An overload clutch on a small axle is pressed together by a stack of disc springs. This part holds the springs, sets their force and carries a seal at the axle's end.

Distances run along the axle, outward from the gear case's middle plane.

- Axle: thread M7 × 0.5, which ends at 5.4 mm.
- Springs: 7.2 mm inside; their inner edge ends at 3.9 mm when set. Force 230 N, rising to 290 N.
- O-ring 11 × 1, which runs in a case bore of 12.7 mm between 4.3 and 5.55 mm. The part turns with the axle, inside the ring.
- A fixed bush starts at 5.5 mm; don't touch it.
- Case bore beside the springs: 14.7 mm.
- Adjusted once, from the outer end, then locked for good.
- Grease inside, water outside.
- 1,200 a year.

Between springs and bush there is 1.6 mm for spring seat, thread, seal and spanner, so one ring has to do all four jobs.

It is 1.5 mm long, which gives three turns of M7 × 0.5. Even if half of that length carries, 290 N makes 290 / (π × 7 × 0.75) = 18 MPa in the thread, so free-cutting 303 stainless is strong enough. It is passivated against water.

The outer 1.1 mm is an 11 mm land for the O-ring. In the 12.7 mm bore the 1 mm cord has 0.85 mm of room, a squeeze of 15%. A 12.2 mm flange, 0.4 mm thick, keeps the ring from creeping toward the springs.

There is no room for flats or a hexagon, as the land must stay round. Two 1 mm holes in the end face, 9 mm apart, take a pin spanner. They are blind, so they don't leak, and thread lock both holds and seals the thread.

Land, flange and thread are cut in one chucking to keep them concentric.

The model, in OpenSCAD:

```openscad
// Clutch nut. Sets the springs' force with a pin spanner; thread lock holds and seals it.
//
// z = 0 is the gear case's middle plane, and outward is -z.

$fn = 96;
eps = 0.01;

AXLE_SEAT = 7;
AXLE_FLANGE = 12.2;
AXLE_BODY = 5.4;
SPRING_Z = -3.9;
// gland of an 11 x 1 O-ring at each end of the axle
GLAND_D = [11, 12.7];
GLAND_Y = [4.3, 5.55];
NUT_PINS = [4.5, 1, 1.1];  // radius, diameter, depth

// Revolves (diameter, z) about z.
module turned(profile) {
    rotate_extrude()
        polygon([for (p = profile) [p[0] / 2, p[1]]]);
}

land = GLAND_D[0];
lip = -GLAND_Y[0];
nut_profile = [
    [land - 0.3, -AXLE_BODY],
    [land, 0.15 - AXLE_BODY],
    [land, lip],
    [AXLE_FLANGE, lip],
    [AXLE_FLANGE, SPRING_Z]
];

radius = NUT_PINS[0];
d = NUT_PINS[1];
deep = NUT_PINS[2];

difference() {
    turned(concat([[AXLE_SEAT, -AXLE_BODY]], nut_profile, [[AXLE_SEAT, SPRING_Z]]));
    for (x = [-radius, radius])
        translate([x, 0, -AXLE_BODY])
            turned([[0, -eps], [d, -eps], [d, deep - 0.3 * d], [0, deep]]);
}
```
